Both end decks of a driverless carrier are removable sheet hoods, and three of their crosswise edges need closing: one at the back of the front hood, two on the rear hood. Each edge lies between two side sheets whose inner faces are 1,494 mm apart. The 5 mm top plate butts against it, with its upper face 250 mm above the floor. The parts of the chassis under these edges reach up to 190 mm, and the hood must lift straight off them. The top plate rests on its own supports, so the edge carries little more than a knock from a shoe. 60 pieces are needed a year.

The job is to hide the gap under the top plate and to stiffen its free edge. A flat strip on edge does both: 3 mm thick and 50 mm deep, it is far stiffer upright than the plate edge is by itself.

Its top is level with the top plate at 250 mm, and its lower edge comes to 200 mm, which stays 10 mm above the chassis. With no flange turned inward, nothing catches when the hood is lifted.

The strip is laser-cut from S235 to 1,494 mm, the full width between the side sheets, and welded to them and to the top plate. One piece serves all three places, since it has no holes and no hand.

The part in FreeCAD (millimetres):

```python
"""Cross rim, drawn lying flat: x runs across from the carrier's middle, y is the height above the floor, z the thickness."""

import FreeCAD as App
import Part
from FreeCAD import Vector

SHEET = 3
HALF_WIDTH = 750
END_TOP = 250
HOOD_RIM = 50

x0 = SHEET - HALF_WIDTH
x1 = HALF_WIDTH - SHEET
y0 = END_TOP - HOOD_RIM
y1 = END_TOP
thickness = SHEET

plate = Part.makeBox(x1 - x0, y1 - y0, thickness, Vector(x0, y0, 0))

result = plate
Part.show(result)
```
